We need a piece that joins a bought swivel castor to the underside of an aluminium tail rail, 50 a year.

Measure from the castor's swivel axis. The rail's flat underside is 50 mm wide and 76.5 mm above the floor. It has two slots for M6 nuts, running fore and aft 12.5 mm either side of the axis; each nut is 14 mm long. The castor's shoulder must seat 68.5 mm above the floor to keep the robot level. It has an M8 stem, 15 mm long, and a 17 mm hexagon under the seat. Above the stem there is clear room in the rail.

Fore and aft, stay within 40 mm of the axis. The wheel trails 26 mm and pushes up with 70 N, three times that in bumps. Sills push it back with 75 N at the wheel's axle, 43 mm below the seat. Indoor use, on dry floors.

Rail and castor seat are 8 mm apart, so the plate is 8 mm thick. That gives the M8 stem a thread as long as its own diameter, with 7 mm of stem passing through into the rail.

A sill loads the thread with 75 N × 43 mm + 70 N × 26 mm = 5.0 N m, and bumps with 210 N × 26 mm = 5.5 N m, back and forth. Aluminium threads would wear under that, so the plate is S235 steel, tapped directly, and zinc plated against rust.

The outline is 64 x 40 mm with 6 mm corners, laser cut. Four 6.6 mm holes lie over the slots at 12.5 mm, and 24 mm fore and aft. That spread leaves the screw heads well clear of the castor's hexagon and gives a 48 mm base against tilting. All the holes are drilled, since the thread and the screw seats want clean, square bores in plate this thick.

The model, in build123d:

```python
"""Castor plate. The origin lies on the swivel axis at the castor's seat, 68.5 mm above the floor; x runs fore and aft, z up."""

from build123d import *

CELL = 25
CLEAR = {2: 2.2, 2.5: 2.7, 3: 3.4, 5: 5.5, 6: 6.6}  # clearance holes by thread
CASTOR_PLATE, CASTOR_BOLT_X, CASTOR_STEM = (64, 40, 8), 24, 8


def cells(count):
    return [(k - (count - 1) / 2) * CELL for k in range(count)]


CASTOR_BOLTS = [(s * CASTOR_BOLT_X, y) for s in (-1, 1) for y in cells(2)]

with BuildPart() as plate:
    with BuildSketch():
        RectangleRounded(*CASTOR_PLATE[:2], 6)
        Circle(CASTOR_STEM / 2, mode=Mode.SUBTRACT)  # M8 for the castor's stem
        with Locations(*CASTOR_BOLTS):
            Circle(CLEAR[6] / 2, mode=Mode.SUBTRACT)
    extrude(amount=CASTOR_PLATE[2])

result = plate.part
```
